- One of two stub shafts on which a compass's gimbal ring hangs in its binnacle.
- Datum: the ring's outer face, a flat 14 mm across.
- Outward: an open-topped bearing, 7.94 mm bore, from 1 to 11 mm off the face, with 1 mm of end float either way.
- Inward: a blind bore in the ring, 7.00 mm across and 11.6 mm deep, crossed at 8 mm by an upright 3 mm hole.
- Load: 270 N across the shaft at the bearing, from 3 g jolts. It rocks 35° each way for years, greased.
- Friction tilts the compass, so the shaft must run freely.
- Salt spray; must not be magnetic.
- 600 a year.

Steel is ruled out by the compass, so the trunnion is turned from phosphor bronze, which is strong enough and wears well in a greased bearing.

The journal is 7.87 mm across, leaving 0.07 mm of play. It stands out 12 mm, so all of the 10 mm bearing but the width of the end's chamfer is still in use when the ring has floated 1 mm to one side. Pressure is then 270 / (7.87 × 9.5) = 3.6 MPa.

The shank is 7.04 mm across, a 0.04 mm press fit, and 11 mm long, so it stops short of the bore's end and the journal's shoulder can seat on the ring. Bending is worst where the shank enters the ring, on the side where the float has opened the gap to 2 mm: 270 N × 7 mm / 34 mm³ = 56 MPa. A 3 mm cross hole, 8 mm in, takes a pin that keeps the shaft from working loose under the rocking. It is drilled through the ring's own hole once the shank is pressed home, since a hole made beforehand would hardly line up; the program shows the shaft already drilled. Both ends have 0.5 mm chamfers: the shank's leads it into the bore, and the journal's takes off the sharp edge, as the shaft is laid into its bearing from above.

CAD program (CadQuery, mm):

```python
"""Trunnion."""

import cadquery as cq

PRESS = 0.04
EDGE = 0.5  # chamfer on turned edges
HUMP_Y = 143
TRUNNION_D, TRUNNION_L = 7.87, 12  # it runs with 0.07 of play in the 5/16 inch bearings of a binnacle
SHANK_D = 7
SHANK_L = 11
PIN_D = 3
PIN_R = 135

trunnion_pin_hole = (
    cq.Workplane("YZ", origin=(0, 0, PIN_R - HUMP_Y))
    .circle(PIN_D / 2)
    .extrude(SHANK_D, both=True)
)

result = (
    cq.Workplane("XY")
    .circle(TRUNNION_D / 2)
    .extrude(TRUNNION_L)
    .faces("<Z")
    .workplane()
    .circle((SHANK_D + PRESS) / 2)
    .extrude(SHANK_L)
    .faces("<Z or >Z")
    .edges()
    .chamfer(EDGE)
    .cut(trunnion_pin_hole)
)
```
